A robot's left wrist is driven by a reducer with its motor beside it, joined by a toothed belt. Design the plate that both stand on.

Datum: the reducer's axis and its back face, x towards the motor. The belt is 180 mm long on 24 and 16 teeth of 3 mm pitch, so the motor's axis is at x = 60. The belt's tension must be adjustable.

The reducer has a 40 mm boss, 3 high, and six M4 threads on a 54 mm circle, the first 18° anticlockwise from x seen from the belt's side. The motor is 45 mm across, with a 22 mm boss and four M3 threads on a 36 mm circle at 45°. The pulleys' rims begin 12 mm from the datum face. A cover over the belt lies flat on the plate, over most of the screws, and needs M3 threads at (38, ±20) and (80.5, 0).

Belt pull is about 40 N at most. We need one a year.

With 40 N of belt pull, strength hardly matters; the screw heads decide. They must not stand up under the cover's foot, so I use 6 mm 6061 and sink the M4 heads 4 mm, which makes them flush and leaves 2 mm to clamp. The plate ends 6 mm short of the pulleys' rims.

The reducer's boss fits a 40 mm bore and fixes its place. The motor does the moving: its bore is 23.5 mm for a 22 mm boss, and its four holes are 4.5 mm for M3. It can shift 0.75 mm either way along x, with washers in 8.5 mm recesses bridging the wide holes.

The outline is a teardrop, 33 mm in radius round the reducer and 26 round the motor. It leaves 2.2 mm outside the M4 counterbores. Three M3 threads take the cover.

It is milled from plate, since the sunk seats need depth that a profile cut can't give.

CAD program (CadQuery, mm):

```python
"""Wrist plate L."""

import math
import cadquery as cq

CLEAR = {2: 2.4, 2.5: 2.9, 3: 3.4, 4: 4.5, 5: 5.5, 6: 6.6}
COUNTERBORE = {2: 4.4, 2.5: 5.2, 3: 6.1, 4: 7.6, 5: 9.2, 6: 11}
LINK_N = 6
INPUT_PILOT = 40  # the hip's and the wrist's pulley go through the pilot's bore
BELT_MOTOR_PILOT = 22
BELT_MOTOR_PCD = 36
BELT_SET = 0.75  # a motor shifts so far either way in its holes, to tension its belt
SPLINE_PCD = 54  # circular spline's bolt circle
WRIST_BELT = 60
WRIST_MOTOR_ANGLE = 78
WRIST_PLATE_T = 6
WRIST_RS = (33, 26)
WRIST_COVER_SCREWS = [(38, 20), (38, -20), (80.5, 0)]
BELT_HEAD = WRIST_PLATE_T - 2  # how deep the screws' heads lie under a belt


def teardrop():
    """The outline that a band makes round the reducer and its motor."""
    r0, r1 = WRIST_RS
    c = (r0 - r1) / WRIST_BELT
    s = math.sqrt(1 - c * c)
    return (
        cq.Workplane("XY")
        .moveTo(r0 * c, -r0 * s)
        .lineTo(WRIST_BELT + r1 * c, -r1 * s)
        .threePointArc((WRIST_BELT + r1, 0), (WRIST_BELT + r1 * c, r1 * s))
        .lineTo(r0 * c, r0 * s)
        .threePointArc((-r0, 0), (r0 * c, -r0 * s))
        .close()
    )


plate = teardrop().extrude(WRIST_PLATE_T)

# Where a reducer and its motor stand side by side on a plate.
plate = (
    plate.faces(">Z").workplane(origin=(0, 0, 0))
    .hole(INPUT_PILOT)
    .faces(">Z").workplane(origin=(0, 0, 0))
    .polarArray(SPLINE_PCD / 2, WRIST_MOTOR_ANGLE, 360, LINK_N)
    .cboreHole(CLEAR[4], COUNTERBORE[4], BELT_HEAD)
    .faces(">Z").workplane(origin=(WRIST_BELT, 0, 0))
    .hole(BELT_MOTOR_PILOT + 2 * BELT_SET)
    .faces(">Z").workplane(origin=(WRIST_BELT, 0, 0))
    .polarArray(BELT_MOTOR_PCD / 2, 45, 360, 4)
    .cboreHole(3 + 2 * BELT_SET, 7 + 2 * BELT_SET, BELT_HEAD)
)

plate = (
    plate.faces(">Z").workplane(origin=(0, 0, 0))
    .pushPoints(WRIST_COVER_SCREWS)
    .hole(3)
)

result = plate
```
